An air cylinder lifts a screwdriver slide of about 2 kg at 300 mm/s. This part holds what damps and ends that stroke. One per machine, 200 a year.

Axes: x across, z up from the driver's seat, y rearward from the bit's axis.

- Tool plate: front face at y = 68.5. A column of M3 threads at x = -43.5 runs from z = 96 to 146 in steps of 10 mm, with one more at z = 166. Customers may want the stop lower later.
- Slide: its top edge is at z = 131 when raised, centred on y = 46.1. It offers its edge at x = -24.5 for a shock absorber and at x = -11 for the final stop.
- Shock absorber: body M8 x 1, 38 mm long, with a 9 mm pin that must point down. It needs a nut on each face of its holder.
- A guide rail on the tool plate fills x = ±7.5 back from y = 58.5.
- The driver's connector stands in front of y = 10.

At rest, the cylinder presses the slide up with as much as 103 N. The stop height must be finely adjustable.

The shape is an 8 mm shelf with a leg. The shelf carries the shock absorber in an 8.2 mm hole and the stop screw in an M4 thread, both at y = 46.1, over the slide's edge. The shock absorber's two nuts set its height; the screw is turned to height and locked with one nut.

The leg runs down the tool plate with holes 20 mm apart, so the stop can move in the threads' 10 mm steps. It points down because the slide pushes up, which pulls the leg's foot off the plate, and there the lower screw has the longest lever.

Toward the stop screw the shelf narrows to a nose that ends at y = 52, in front of the rail. The leg works hardest: 103 N x 32 mm bends its 8.5 mm square section sideways, with about 35 MPa at the upper screw. Milled 6061 plate, anodised, is ample.

The part in FreeCAD (millimetres):

```python
"""Upper stop."""

import math
import FreeCAD as App
import Part
from FreeCAD import Vector

UP, REAR = Vector(0, 0, 1), Vector(0, 1, 0)
PLATE_10 = 9.53
PLATE_13 = 12.7
CLEAR = {3: 3.4, 4: 4.5, 5: 5.5, 6: 6.6, 8: 9}
GUIDE = {12: dict(rail_h=8, pitch=25, every=2, w=27, l=34.7, h=13, gap=3, holes=(20, 15), x=27.5, y=27),
         15: dict(rail_h=10, pitch=40, every=1, w=32, l=42.1, h=16, gap=4, holes=(25, 20), x=29, y=22.5)}
TOOL_BACK = 78
TOOL_FRONT = TOOL_BACK - PLATE_10
STOP_HOLE_X = -43.5
STOP_SCREW_Z = (146, 126)
SLIDE_BACK = TOOL_FRONT - GUIDE[15]["h"]
FEED_Y = SLIDE_BACK - PLATE_13 / 2
UPPER_STOP_X, UPPER_STOP_Z, UPPER_DAMPER_X = (-47.5, -16), (152, 160), -24.5
UPPER_SCREW_X, UPPER_STOP_NOSE = -11, (-5.5, 52)  # the stop screw behind the driver's plug
STOP_FRONT = 38
DAMPER_D = 8


def block(xs, ys, zs):
    return Part.makeBox(xs[1] - xs[0], ys[1] - ys[0], zs[1] - zs[0], Vector(xs[0], ys[0], zs[0]))


def holes(points, way, d, depth):
    """A cylinder at each point, going in against way, which looks out of the face."""
    return [Part.makeCylinder(d / 2, depth, Vector(*p), way * -1) for p in points]


UPPER_STOP_LEG = 8.5


def make_upper_stop():
    """Holds the upper shock absorber and stop screw; the row of holes in the tool plate sets its height."""
    (left, right), (nose, back), thick = UPPER_STOP_X, UPPER_STOP_NOSE, UPPER_STOP_Z[1] - UPPER_STOP_Z[0]
    z, r = UPPER_STOP_Z[0], 6.5

    # the plate, with a radius in its inner corner
    arc_start = Vector(right + r, back, z)
    arc_mid = Vector(right + r - r * math.sqrt(0.5), back + r - r * math.sqrt(0.5), z)
    arc_end = Vector(right, back + r, z)
    before = Part.makePolygon([Vector(left, STOP_FRONT, z), Vector(nose, STOP_FRONT, z), Vector(nose, back, z), arc_start])
    corner = Part.Arc(arc_start, arc_mid, arc_end).toShape()
    after = Part.makePolygon([arc_end, Vector(right, TOOL_FRONT, z), Vector(left, TOOL_FRONT, z), Vector(left, STOP_FRONT, z)])
    profile = Part.Wire(before.Edges + [corner] + after.Edges)
    plate = Part.Face(profile).extrude(UP * thick)

    leg = block((left, left + UPPER_STOP_LEG), (TOOL_FRONT - UPPER_STOP_LEG, TOOL_FRONT), (STOP_SCREW_Z[1] - 5, UPPER_STOP_Z[0 + 1]))
    piece = plate.fuse(leg).removeSplitter()

    tools = holes([(STOP_HOLE_X, TOOL_FRONT, z) for z in STOP_SCREW_Z], REAR, CLEAR[3], UPPER_STOP_LEG)
    for x, d in ((UPPER_DAMPER_X, DAMPER_D + 0.2), (UPPER_SCREW_X, 4)):
        tools += holes([(x, FEED_Y, UPPER_STOP_Z[1])], UP, d, thick)
    return piece.cut(tools).removeSplitter()


result = make_upper_stop()
Part.show(result)
```
